Four turned spring cups hang from this part, and their springs push up a floating pressing table, which comes down to its top face at the end of its travel. It rests on a cast deck about 180 × 150 mm, held by two M5 screws at x ±83.5 mm from the centre; the cups, at (±35, ±23), have 23 mm necks and pass down through 25 mm holes in the deck. Pressing puts up to 1.1 kN on the cups, all downward, and 400 are needed a year for indoor use.

All the load goes down through the cups into the plate and straight on to the deck around the 25 mm holes, so a plain flat plate will do. I choose 4 mm mild steel S235, which brazes well and gives each cup a 4 mm long joint.

The cup holes are 23.2 mm, a 0.1 mm gap all round for the braze to fill. The outline is 178 × 106 mm with 6 mm corners. That leaves 2.75 mm of metal outside the 5.5 mm screw holes, enough because the screws only locate the plate. Everything is cut by laser in one pass. Zinc plating follows the brazing, which would burn it off.

CAD program (CadQuery, mm):

```python
"""Table base."""

import cadquery as cq

CLEAR = {3: 3.4, 4: 4.5, 5: 5.5, 6: 6.6}


def pair(x, y=0):
    return [(-x, y), (x, y)]


def corners(x, y):
    return pair(x, -y) + pair(x, y)


CUPS = corners(35, 23)
CUP_SPIGOT = 23
TABLE_T = 4
TABLE_BASE = (178, 106, 6)
TABLE_SCREWS = pair(83.5)
length, width, radius = TABLE_BASE
thickness = TABLE_T
holes = [(CUP_SPIGOT + 0.2, CUPS), (CLEAR[5], TABLE_SCREWS)]

result = (
    cq.Workplane("XY")
    .box(length, width, thickness, centered=(True, True, False))
    .edges("|Z")
    .fillet(radius)
)
for d, places in holes:
    result = result.cut(
        cq.Workplane("XY").pushPoints(places).circle(d / 2).extrude(thickness)
    )
```
